- Stands behind the fascia at a corner of a mobile robot and holds a warning sounder and an LED strip.
- Datum: chassis seat at z 0; u along the corner, negative outboard; y 0 is the plane that the strip's back lies in, positive inward. Sizes in mm.
- Seat: M5 threads at u -2 and 33, y 20.
- Sounder: 28 g, 22 diameter neck at u -30, z 100; bezel of 50 in front, nut behind.
- LED strip: 8 wide, a C from u -82 to 74 and z 34 to 159, open toward positive u; its lead goes back at u 64, z 155.
- The fascia's inside is 7 to 22 in front of y 0.
- Only vibration loads it.
- Two per robot, 800 a year.

With a 28 g sounder and a light strip to carry, thin sheet is enough: 2 mm DC01 steel, laser cut, with one bend and powder coating.

The face spans u -83 to 76 and z 34 to 161, level with the strip's lower edge and 1 to 2 mm past its other edges, so the adhesive has a backing along the C except at the tips of its two ends. There, at u 74, the face's rounded corners leave up to 4 mm of the strip's width bare at the lower end and 2 mm at the upper; a 2 mm radius on the two corners at u 76 would back both. Below it the panel narrows to a 62 mm wide leg. The leg turns inward into a 30 mm foot with two 5.5 mm holes, and the screws can be reached from above.

The sounder has a 22.3 mm hole and the strip's lead a 6 mm one. Three further 16.2 mm holes are cut in the face. The face's corners have a 10 mm radius.

The model, in CadQuery:

```python
"""Sounder panel."""

import cadquery as cq

BUTTON_Z = 146
STOP_U = 20
PAD_Z = 46
PANEL_R, PANEL_T, PANEL_SCREW_R, PANEL_SCREW_U = 450, 2, 430, (-33, 2)
PANEL_FOOT = 30
PANEL_FOOT_U = (-45, 17)
CLEAR = {3: 3.4, 4: 4.5, 5: 5.5, 6: 6.6, 8: 9, 10: 11}


def span(u, v, depth):
    """A block behind the panel's face, from u[0] to u[1] and v[0] to v[1]."""
    return (
        cq.Workplane("XZ")
        .center(sum(u) / 2, sum(v) / 2)
        .rect(abs(u[1] - u[0]), abs(v[1] - v[0]))
        .extrude(-depth)
    )


def on_panel(d, *points):
    """Cutters through a corner panel's face, from (along it, height above the floor)."""
    return (
        cq.Workplane("XZ")
        .pushPoints([(u, z - PAD_Z) for u, z in points])
        .circle(d / 2)
        .extrude(-PANEL_T)
    )


LED_U = (-74, 82)
LED_Z = (80, 205)
LED_W = 8
LED_LEAD = (LED_U[0] + 10, LED_Z[1] - LED_W / 2)

side = -1
top = LED_Z[1] + 2 - PAD_Z
bottom = LED_Z[0] - PAD_Z

# The bent sheet
sheet = (
    cq.Workplane("YZ")
    .polyline([(0, top), (0, 0), (PANEL_FOOT, 0), (PANEL_FOOT, PANEL_T), (PANEL_T, PANEL_T), (PANEL_T, top)])
    .close()
    .extrude(100, both=True)
    .edges("|X")
    .edges(cq.selectors.NearestToPointSelector((0, PANEL_T, PANEL_T)))
    .fillet(PANEL_T)
    .edges("|X")
    .edges(cq.selectors.NearestToPointSelector((0, 0, 0)))
    .fillet(2 * PANEL_T)
)

# The outline of its face and foot
foot_u = sorted(side * u for u in PANEL_FOOT_U)
face = (
    span((side * (LED_U[0] - 2), side * (LED_U[1] + 1)), (bottom, top), 50)
    .edges("|Y")
    .fillet(10)
    .union(span(foot_u, (0, LED_Z[0]), 50))
    .edges("|Y")
    .edges(
        cq.selectors.BoxSelector(
            (foot_u[0] - 1, -1, bottom - 1), (foot_u[1] + 1, 51, bottom + 1), boundingbox=True
        )
    )
    .fillet(5)
)

foot_holes = (
    cq.Workplane("XY")
    .pushPoints([(side * u, PANEL_R - PANEL_SCREW_R) for u in PANEL_SCREW_U])
    .circle(CLEAR[5] / 2)
    .extrude(PANEL_T)
)

result = (
    sheet.intersect(face)
    .cut(on_panel(22.3, (-STOP_U - 10, BUTTON_Z)))  # IEC 60947-5-1, 22 mm
    .cut(on_panel(16.2, (18, BUTTON_Z + 14), (18, BUTTON_Z - 14), (42, BUTTON_Z)))
    .cut(foot_holes)
    .cut(on_panel(6, (side * LED_LEAD[0], LED_LEAD[1])))
)
```
